- A robot base must turn past half a circle. A turning dog pushes this loose stop round until a fixed block halts both.
- Datum: turning axis; x through the stop's middle, z up from the floor, mm.
- Rubber buffers push on either side: 32 wide at R144, z139–175. Their faces meet it parallel to its ±25° radii, 25 nearer the middle.
- Fixed blocks meet the same planes at z139 after a 45° swing: R109–123, up to z159. Above z139 their cast faces lean back 1.25°.
- Peak torque 2940 N m, either way.
- Carrier ring below: R96–107, z139–149. Its tongue is 30 wide, reaches R158 and has M6 threads at R136 and R150. The ring must not take the stop load.
- Surroundings: wall R164, floor z138, passing screw heads at z162 out to R125, free elsewhere to z190.
- Some damp; 400 a year.

The push is 2940 / 0.144 = 20.4 kN at the buffer and 2940 / 0.116 = 25 kN at the block. I mill a solid wedge from C45 flat bar and zinc plate it against damp.

Both flanks are flat. They stand on the given planes at z139 and lean out 1.25° from there upward, to match the blocks. An upright flank would miss the block's face by 0.44 mm at z159, so the 25 kN would land on the wedge's bottom edge, below the buffer's push, and tip the wedge and strain the ring. Now the block meets a full face up to z159, and the buffer's push, at z157, falls within that height. At z176 the lean is 0.8 mm each side; the soft buffers take that up. The top is at z176, 1 mm above the buffers. Inside R127 it steps down to z159, which clears the passing screw heads by 3 mm and still covers the blocks' height.

The outer face is an arc at R163.6. With 0.4 mm to the wall, the wedge soon leans on it, and the wall takes the outward force.

A groove 31 mm wide and 10 high straddles the tongue with 0.5 mm of play each side. Two M6 screws, sunk below the top, only hold wedge and ring together.

The model, in build123d:

```python
"""Stop wedge."""

import math
from typing import NamedTuple
from build123d import *

PITCH = {3: 0.5, 4: 0.7, 5: 0.8, 6: 1, 8: 1.25, 10: 1.5, 12: 1.75}
TAP_DRILL = {3: 2.5, 4: 3.3, 5: 4.2, 6: 5, 8: 6.8, 10: 8.5, 12: 10.2}
CLEARANCE = {3: 3.4, 4: 4.5, 5: 5.5, 6: 6.6, 8: 9, 10: 11, 12: 13.5, 16: 18}
SPOTFACE = {3: 6.5, 4: 8, 5: 10, 6: 11, 8: 15, 10: 18, 12: 20, 16: 30}


def spot(axis, u, v, w):
    """A point at w along the axis; u, v are y, z across "x", x, z across "y", and x, y across "z"."""
    return Vector(*{"x": (w, u, v), "y": (u, w, v), "z": (u, v, w)}[axis])


def polar(r, degrees, centre=(0, 0)):
    return centre[0] + r * math.cos(math.radians(degrees)), centre[1] + r * math.sin(math.radians(degrees))


def grid(us, vs):
    return tuple((u, v) for u in us for v in vs)


class Screws(NamedTuple):
    """Like screws along one axis: the heads bear at seat, and the tapped holes begin at joint."""
    axis: str
    places: tuple
    size: int
    length: float
    seat: float
    joint: float
    kind: str = "ISO4762"

    way = property(lambda s: 1 if s.joint > s.seat else -1)
    pitch = property(lambda s: 1 if s.kind == "plug" else PITCH[s.size])
    core = property(lambda s: s.size - 1 if s.kind == "plug" else TAP_DRILL[s.size])
    threaded = property(lambda s: s.seat + s.way * (s.length + 2 * s.pitch))
    drilled = property(lambda s: s.threaded + s.way * 2 * s.pitch)

    def shifted(self, by):
        """The same screws in a frame in which their origin lies at by."""
        u, v, w = (Vector(by).dot(spot(self.axis, *e)) for e in ((1, 0, 0), (0, 1, 0), (0, 0, 1)))
        return self._replace(places=tuple((a + u, b + v) for a, b in self.places), seat=self.seat + w, joint=self.joint + w)


DRAFT = math.tan(math.radians(1.25))  # of the cast blocks, which the flanks match
WELL_R = 164
BUFFER = (32, 36, 50)
STOP_RING_Z = (139, 149)
STOP_RING_PLAY = 0.4
STOP_TONGUE = (158, 30)
WEDGE_BEARING, WEDGE_BACK, WEDGE_TOP, WEDGE_STEP = 25, 109, 176, (127, 159)  # half its angle; its inner face; its top; radius and height of the step that passes under the reducer's screws
WEDGE_SCREWS = Screws("z", grid((136, 150), (0,)), 6, 30, WEDGE_TOP - 6.5, STOP_RING_Z[1])


def path(corners, closed=False):
    """Lines through (point, radius) corners, each rounded by its radius."""
    edges, ends = [], []
    for k, (p, r) in enumerate(corners):
        if not r:
            ends.append((p, None, p))
            continue
        a, b = (corners[k - 1][0] - p).normalized(), (corners[(k + 1) % len(corners)][0] - p).normalized()
        half = math.radians(a.get_angle(b)) / 2
        ends.append((p + a * (r / math.tan(half)), p + (a + b).normalized() * (r / math.sin(half) - r), p + b * (r / math.tan(half))))
    for k, (start, middle, end) in enumerate(ends):
        if middle is not None:
            edges.append(Edge.make_three_point_arc(start, middle, end))
        if (closed or k + 1 < len(ends)) and (ends[(k + 1) % len(ends)][0] - end).length > 1e-6:
            edges.append(Edge.make_line(end, ends[(k + 1) % len(ends)][0]))
    return edges


def tangents(circles):
    """A taut line led anticlockwise round (u, v, r) circles, a negative r being a hollow: the angles at which it meets and leaves each."""
    leave = [math.degrees(math.atan2(b[1] - a[1], b[0] - a[0]) - math.acos((a[2] - b[2]) / math.dist(a[:2], b[:2]))) for a, b in zip(circles, [*circles[1:], circles[0]])]
    return [(leave[k - 1], leave[k - 1] + ((leave[k] - leave[k - 1]) % 360 if c[2] > 0 else -((leave[k - 1] - leave[k]) % 360))) for k, c in enumerate(circles)]


def outline(axis, circles, w=0):
    arcs = [[spot(axis, *polar(r, t, (u, v)), w) for t in (a, (a + b) / 2, b)] for (u, v, r), (a, b) in zip(circles, tangents(circles))]
    return Wire([e for arc, after in zip(arcs, [*arcs[1:], arcs[0]]) for e in (Edge.make_three_point_arc(*arc), Edge.make_line(arc[2], after[0]))])


def turned(axis, profile, centre=(0, 0), seam=90):
    """A solid of revolution from [(radius, w, corner radius), ...]."""
    face = Face(Wire(path([(spot(axis, *polar(p[0], seam, centre), p[1]), p[2] if len(p) > 2 else 0) for p in profile], closed=True)))
    return Solid.revolve(face, 360, Axis(spot(axis, *centre, 0), spot(axis, 0, 0, 1)))


def drum(axis, centre, r, edge):
    """A round body whose edge has that profile."""
    return turned(axis, [(0, edge[0][1]), *((r - e[0], *e[1:]) for e in edge), (0, edge[-1][1])], centre)


def rod(axis, d, w0, w1, centre=(0, 0)):
    return drum(axis, centre, d / 2, [(0, w0), (0, w1)])


def block(x0, x1, y0, y1, z0, z1):
    return Solid.make_box(x1 - x0, y1 - y0, z1 - z0, Plane((x0, y0, z0)))


def remove(*solids):
    add(list(solids), mode=Mode.SUBTRACT)


def drilled(screws, sunk=None, d=None):
    """Clearance holes, counterbored from the level sunk if that is given."""
    s, r = screws, CLEARANCE[screws.size] / 2
    top = [(r, s.seat - s.way), (0, s.seat - s.way)] if sunk is None else [(r, s.seat), ((d or SPOTFACE[s.size]) / 2, s.seat), ((d or SPOTFACE[s.size]) / 2, sunk), (0, sunk)]
    remove(*(turned(s.axis, [(0, s.joint + s.way), (r, s.joint + s.way), *top], p) for p in s.places))


def on_flank(bearing, along, r):
    """A corner circle of the dog or the wedge, on the flank that a buffer at that bearing lies against."""
    return (*polar(BUFFER[2] / 2 + r, bearing - 90, polar(along, bearing)), r)


def both_sides(corners):
    """An outline that is symmetric about x, from its corners on the side of +y, innermost first."""
    return [*((u, -v, r) for u, v, r in corners), *corners[::-1]]


def flank_at(bearing, x, r):
    """The corner circle on that flank whose middle lies at x."""
    return on_flank(bearing, (x - on_flank(bearing, 0, r)[0]) / math.cos(math.radians(bearing)), r)


WEDGE = both_sides([flank_at(WEDGE_BEARING, x, 2) for x in (WEDGE_BACK + 2, WELL_R + 2)])
WEDGE_R, WEDGE_GROOVE = WELL_R - STOP_RING_PLAY, STOP_TONGUE[1] + 1


def wedge_outline(z):
    """The outline at that height, before the wall's arc is cut: the flanks lean out as the blocks' faces lean back."""
    lean = (z - STOP_RING_Z[0]) * DRAFT / math.cos(math.radians(WEDGE_BEARING))
    return outline("z", [(u, v + math.copysign(lean, v), r) for u, v, r in WEDGE], z)


with BuildPart() as stop:
    add(Solid.make_loft([wedge_outline(z) for z in (STOP_RING_Z[0], WEDGE_TOP)], ruled=True))
    remove(rod("z", 3 * WELL_R, 0, 2 * WEDGE_TOP).cut(rod("z", 2 * WEDGE_R, 0, 2 * WEDGE_TOP)))  # leaves the upright arc along the wall
    remove(rod("z", 2 * WEDGE_STEP[0], WEDGE_STEP[1], WEDGE_TOP), block(0, WELL_R, -WEDGE_GROOVE / 2, WEDGE_GROOVE / 2, *STOP_RING_Z))
    drilled(WEDGE_SCREWS, WEDGE_TOP + 1)

result = stop.part
```
